Air at up to 6 bar drives this piston through 42 mm in a clamp's cylinder, once a second at most.
- Bore: 25 mm, anodised aluminium; the piston must not rub on it.
- Rod: 10 mm in diameter, with a flat end tapped M5, 10 mm deep.
- Fixing supplied: M5 × 12 cap screw, head 8.5 × 5 mm, on a sealing ring 8 mm across and 1 mm thick.
- Rings supplied: a seal for a 19 mm groove root, and a guide ring 2.4 mm wide for a 22 mm root. Both take grooves 2.6 mm wide.
- At the rear it lands on a rubber ring, 18.5 mm inside and 25.4 mm outside. Nothing may stick out behind.
- Room along the rod: 11 mm.
- Needed: 600 a year.

The air's loads are small: 295 N pushes the piston onto the rod, and about 250 N pulls it against the screw. Aluminium 6061 is enough and keeps the moving mass low. Every surface is round, so it is turned, with the outside, both grooves and the rod's recess in one chucking to keep them concentric.

The outside is 24.7 mm. That leaves 0.15 mm all round, and the guide ring carries any side load. I put the guide ring at the front and the seal behind it, with 1.6 mm of metal between the grooves.

A recess 1.5 mm deep centres the rod. From behind, a counterbore 9 mm wide and 6 mm deep takes the sealing ring and the screw's head exactly flush, so the rear face lands flat on the rubber. Between them stays a 2.5 mm web, and 8.5 mm of screw reaches into the rod. The total length is 10 mm.

The part in CadQuery (millimetres):

```python
"""Piston."""

import cadquery as cq

LEAD = 0.3  # chamfer on both outer edges and on the mouth of the rod's recess
CLEAR = {4: 4.5, 5: 5.5}
ROD_D = 10
PISTON_D, PISTON_L, PISTON_RECESS, PISTON_BORE = 24.7, 10, 1.5, (9, 6)
BAND_Z = -2.8
BAND_ROOT = 22
SEAL_Z = -7
SEAL_ROOT = 19
RING_GROOVE = 2.6


def groove(d, root, z, width):
    """The ring to cut for a groove about z, centred on height z."""
    return cq.Workplane("XY", origin=(0, 0, z)).circle(d / 2 + 1).circle(root / 2).extrude(width / 2, both=True)


bore_d, bore_l = PISTON_BORE
piston = (
    cq.Workplane("XY")
    .circle(PISTON_D / 2)
    .extrude(-PISTON_L)
    .faces(">Z")
    .workplane()
    .hole(ROD_D, PISTON_RECESS)
    .faces(">Z or <Z")
    .edges()
    .chamfer(LEAD)
    .faces("<Z")
    .workplane()
    .cboreHole(CLEAR[5], bore_d, bore_l)
    .cut(groove(PISTON_D, SEAL_ROOT, SEAL_Z, RING_GROOVE))
    .cut(groove(PISTON_D, BAND_ROOT, BAND_Z, RING_GROOVE))
)

result = piston
```
